The last joint of a robot arm ends in a reducer. This part turns the reducer's output into a standard tool face. Distances are from the reducer's output face.

- Reducer: output 112 across, twelve M8 threads on a 98 circle, 14 deep. In its face an O-ring, 60 across, lies round the greased bore. The fixed case, 152 across, ends 6 behind the face, with a seal round the output.
- Tool face at 17, to ISO 9409-1-125-6-M10: six M10 on a 125 circle, a 10 H7 pin hole on the same circle, an 80 H7 centring recess, 160 outside.
- Tools sit flat, so nothing may stand out of the face.
- Payload 165 kg, 300 ahead of the face, which is 486 N m; torque of 1,500 N m at peak.
- To set the joint's zero, a gauge with a 6 mm pin drops in from the side at 8, a quarter turn from the pin hole.
- Spray and dust; grease behind must not leak through the middle.
- 200 a year.

With only 17 mm between the two faces, both screw patterns must share one disc. The reducer's screws lie on 98 and the tool's on 125, turned 15° apart, so about 8 mm of metal stays between a counterbore and a thread.

The M8 heads are sunk 9 deep, below the tool face, with 8 mm left under them. At peak torque each carries 1,500 / 0.049 / 12 = 2.6 kN, to be held by friction.

The back has a recess of 112 × 4 that centres the disc on the reducer, so the rim is 21 thick and the M10 threads run right through it. Tool screws may reach in by 21 at most: the case and its seal lie only 2 behind the rim, and a longer screw would damage them. The front recess, 80 × 8, leaves a closed web of 9 in the middle, which presses on the reducer's O-ring and so keeps the grease in.

C45 gives strong threads for tools that are changed often. The disc is turned from both sides, then drilled, tapped and reamed on the mill, with the 6 mm gauge hole in its rim.

The model, in CadQuery:

```python
"""Tool flange. z runs toward the tool from the wrist's centre: the reducer's output face is at z = 218, and the tool face at 235."""

import cadquery as cq

CLEARANCE = {8: 9}  # ISO 273 medium
CAP_HEAD = {8: 13}  # ISO 4762

WRIST_TO_FLANGE = 235
LEAD_IN = 0.5
HEAD_ROOM = 1
DRILL_POINT = 0.3
J6_CARRIER = 112
J6_OUTPUT_BOLTS = (98, 12, 8)
J6_OUTPUT_X = 218
FLANGE_D = 160
FLANGE_BACK, FLANGE_RECESS, TOOL_BOLTS, TOOL_PIN = J6_OUTPUT_X - 4, 80, (125, 6, 10), (62.5, 0)  # ISO 9409-1-125-6-M10


def reamed(d, depth):
    """A cutter for a blind reamed hole: its mouth is at the origin, and +z points out of the metal."""
    core_d, core_depth = d - 0.25, depth + 1
    return (
        cq.Workplane("XZ")
        .polyline([
            (0, 0), (d / 2, 0), (d / 2, -depth), (core_d / 2, -depth),
            (core_d / 2, -core_depth), (0, -core_depth - DRILL_POINT * core_d),
        ])
        .close()
        .revolve(360, (0, 0), (0, 1))
    )


# turned body, with a lead-in on each edge that stands out
flange = (
    cq.Workplane("XY", origin=(0, 0, FLANGE_BACK))
    .circle(FLANGE_D / 2)
    .extrude(WRIST_TO_FLANGE - FLANGE_BACK)
    .faces(">Z").workplane()
    .hole(FLANGE_RECESS, 8)
    .faces("<Z").workplane()
    .hole(J6_CARRIER, J6_OUTPUT_X - FLANGE_BACK)
    .faces("<Z or >Z").edges()
    .chamfer(LEAD_IN)
)

# carrier screws
circle, count, m = J6_OUTPUT_BOLTS
flange = (
    flange.faces(">Z").workplane(origin=(0, 0, 0))
    .polarArray(circle / 2, 180 / count, 360, count)
    .cboreHole(CLEARANCE[m], CAP_HEAD[m] + HEAD_ROOM, m + 1)
)

# tool screws
circle, count, m = TOOL_BOLTS
flange = (
    flange.faces(">Z").workplane(origin=(0, 0, 0))
    .polarArray(circle / 2, 180 / count, 360, count)
    .hole(m)
)

# tool pin
flange = flange.cut(reamed(10, 12).translate((*TOOL_PIN, WRIST_TO_FLANGE)))

# zero gauge: one of a pair across a joint: a bridge gauge with two pins drops into both at the joint's zero
flange = flange.cut(
    reamed(6, 8).rotate((0, 0, 0), (1, 0, 0), 90).translate((0, -FLANGE_D / 2, 226))
)

result = flange
```
